We need a cover for the open top of a robot's wrist, over an encoder and its leads. The wrist's top face is 96 x 92 mm with 16 mm corners, and has four M3 threads 34 mm to each side of the centre and 32 mm ahead and behind. A lead bracket with its screw heads stands 3.2 mm above that face. The wrist pitches on an axis 54 mm below it, parallel to the 96 mm side, and as it swings the cover passes the end of the forearm, 83 mm from that axis. The cover carries no load, but keeps dust and fingers out and is taken off for service. Fifty a year, painted to match the arm.

A shallow shell with inside bosses would normally be moulded, but 50 a year never repays a mould. I print it in PA12 powder, which is tough enough for a cover that comes off now and then, and paint it.

It follows the wrist's outline and is 12 mm high with 3 mm walls. That leaves 9 mm inside, well over the bracket's screws. The swing past the forearm shapes the top. A square edge would pass at 80 mm from the pitch axis, 3 mm from the forearm; rounding it by 10 mm brings that to 77 mm and doubles the gap.

Four 11 mm bosses stand on the wrist's face and take the clamping, so the thin roof isn't bent. The screw heads sink into 6.4 mm counterbores and bear on 5 mm of nylon.

The part in build123d (millimetres):

```python
"""Wrist cap."""

from build123d import *

CLEAR = {3: 3.4, 4: 4.5, 5: 5.5, 6: 6.6, 8: 9, 10: 11}
COUNTERBORE_3 = 6.4
WRIST_HALF = 48
WRIST_DEEP = 46
WRIST_CORNER = 16
WRIST_CAP_T = 12
WRIST_CAP_SCREWS = [(x, y) for x in (-34, 34) for y in (-32, 32)]
HERE = Location()
CUT = Mode.SUBTRACT


def up(z):
    return Pos(0, 0, z)


def spots(points, at=HERE):
    return [at * Pos(x, y) for x, y in points]


def several(at):
    return Locations(*(at if isinstance(at, list) else [at]))


def rod(d, z0, z1, at=HERE, mode=Mode.ADD):
    with several(at), Locations(up((z0 + z1) / 2)):
        Cylinder(d / 2, abs(z1 - z0), mode=mode)


def bore(d, z0, z1, at=HERE):
    rod(d, z0, z1, at, CUT)


def rounded(width, height, r=0):
    with BuildSketch() as outline:
        RectangleRounded(width, height, r) if r else Rectangle(width, height)
    return outline.sketch


def slab(outline, z0, z1, at=HERE, mode=Mode.ADD):
    with BuildPart(mode=Mode.PRIVATE) as prism:
        extrude(up(z0) * outline, z1 - z0, dir=(0, 0, 1))
    with several(at):
        add(prism.part, mode=mode)


def wrist_outline(inset=0):
    return rounded(2 * (WRIST_HALF - inset), 2 * (WRIST_DEEP - inset), WRIST_CORNER - inset)


outline = wrist_outline()
hollow = wrist_outline(3)
t = WRIST_CAP_T
edge = 10
wall = 3
screws = WRIST_CAP_SCREWS
boss_d = 11

with BuildPart() as cover:
    slab(outline, 0, t)
    fillet(cover.faces().sort_by(Axis.Z)[-1].edges(), edge)
    with BuildPart(mode=CUT) as room:
        slab(hollow, 0, t - wall)
        fillet(room.faces().sort_by(Axis.Z)[-1].edges(), edge - wall)
        bore(boss_d, 0, t, spots(screws))
    bore(CLEAR[3], 0, t, spots(screws))
    bore(COUNTERBORE_3, 5, t, spots(screws))

result = cover.part
```
